Needed: the lugs that join a lifting lever to the heel of a pallet truck's fork. They work in pairs, one on each side of the lever, 30 mm apart.

Positions are from the pin's axis, x toward the fork tips, z up.

1. Pin: Ø20, fixed in the lugs; the lever turns on it.
2. Force per pair: 34 kN away from the fork tips together with 9 kN down, at every lift.
3. Steel to fasten to: the battery housing's wall at x = 114, upward from z = -19; the battery floor's underside at z = 121, from x = -86 to 114; the fork's top at z = -19, but only from x = 75 to 114, as a slot for the lever lies behind that.
4. The pin is fitted from one side, through both lugs.
5. 600 a year.

Each lug takes half of 35 kN, about 17.6 kN, mostly pulling away from the housing wall. With so little fork under it, the lug can't stand on the fork alone. I make it a plate that fills the corner between wall, floor and fork and is welded to all three. The floor's seam is 164 mm long and takes the pull in shear; the wall's is 140 mm.

The plate is 12 mm S355, laser-cut. Chamfers of 1 mm lead the pin in and leave 10 mm of full bore, so the pin presses with 17,600 / (20 x 10) = 88 MPa. Behind the hole, where the pin pulls, there is about 22 mm of steel. Below it there is 9 mm, as the plate ends level with the fork's top.

The rear edge leans back toward the floor to lengthen that seam. The holes are reamed in line after welding.

The model, in build123d:

```python
"""Heel lug, drawn lying flat: x runs toward the fork tips, y is up (the brief's z), and the pin's axis is z."""

import math
from build123d import *

FORK_LOW, STROKE = 85, 120
FORK_TOP = FORK_LOW + STROKE / 2
LINK_L = 180
LUG_T = 12
PIN_D = 20
LUG_LEAD = 1
LEVER_PIN = (-300, 164)
HEEL_PIN = (LEVER_PIN[0] + LINK_L, LEVER_PIN[1])
BOX_T = 6
FLOOR_Z = 285


def rounded(points, closed=False):
    """Lines through the points, each (Vector, radius), with arcs at the corners."""
    ends = []
    for k, (p, r) in enumerate(points):
        if not r:
            ends.append((p, p, p))
            continue
        a, b = (points[k - 1][0] - p).normalized(), (points[(k + 1) % len(points)][0] - p).normalized()
        half = math.radians(a.get_angle(b)) / 2
        ends.append((p + a * (r / math.tan(half)), p + (a + b).normalized() * (r / math.sin(half) - r), p + b * (r / math.tan(half))))
    edges = []
    for k, (start, middle, end) in enumerate(ends):
        if (start - end).length > 1e-6:
            edges.append(Edge.make_three_point_arc(start, middle, end))
        if (closed or k + 1 < len(ends)) and (end - (onward := ends[(k + 1) % len(ends)][0])).length > 1e-6:
            edges.append(Edge.make_line(end, onward))
    return Wire(edges)


def corners(path):
    return [(Vector(c[0], c[1]), c[2] if len(c) > 2 else 0) for c in path]


def facing_up(wire):
    face = Face(wire)
    return face if face.normal_at().Z > 0 else -face


def outline(*path):
    """A face through corners (x, y) or (x, y, radius)."""
    return facing_up(rounded(corners(path), closed=True))


def rod(diameter, start, end):
    way = Vector(end) - Vector(start)
    return Solid.make_cylinder(diameter / 2, way.length, Plane(start, z_dir=way))


def disc(diameter, z0, z1, at=(0, 0)):
    return rod(diameter, (*at, z0), (*at, z1))


def drill(diameter, spots, plane=Plane.XY, span=(-60, 60)):
    """Holes square to the plane."""
    add([plane * disc(diameter, *span, spot) for spot in spots], mode=Mode.SUBTRACT)


def lead_in(diameter, spots, z0, z1, size=0.5):
    """Chamfers both mouths of bores along z."""
    add([Solid.make_cone(diameter / 2 + size, diameter / 2, size, Plane((*spot, z), z_dir=(0, 0, way))) for spot in spots for z, way in ((z0, 1), (z1, -1))], mode=Mode.SUBTRACT)


def lug(*path):
    """A plate round a reamed pin hole at its origin."""
    with BuildPart() as plate:
        extrude(outline(*path), LUG_T)
        drill(PIN_D, [(0, 0)])
        lead_in(PIN_D, [(0, 0)], 0, LUG_T, LUG_LEAD)
    return plate.part


wall, low, top = -BOX_T - HEEL_PIN[0], FORK_TOP - HEEL_PIN[1], FLOOR_Z - HEEL_PIN[1]

result = lug((-30, low, 18), (wall, low), (wall, top), (-50, top))
```
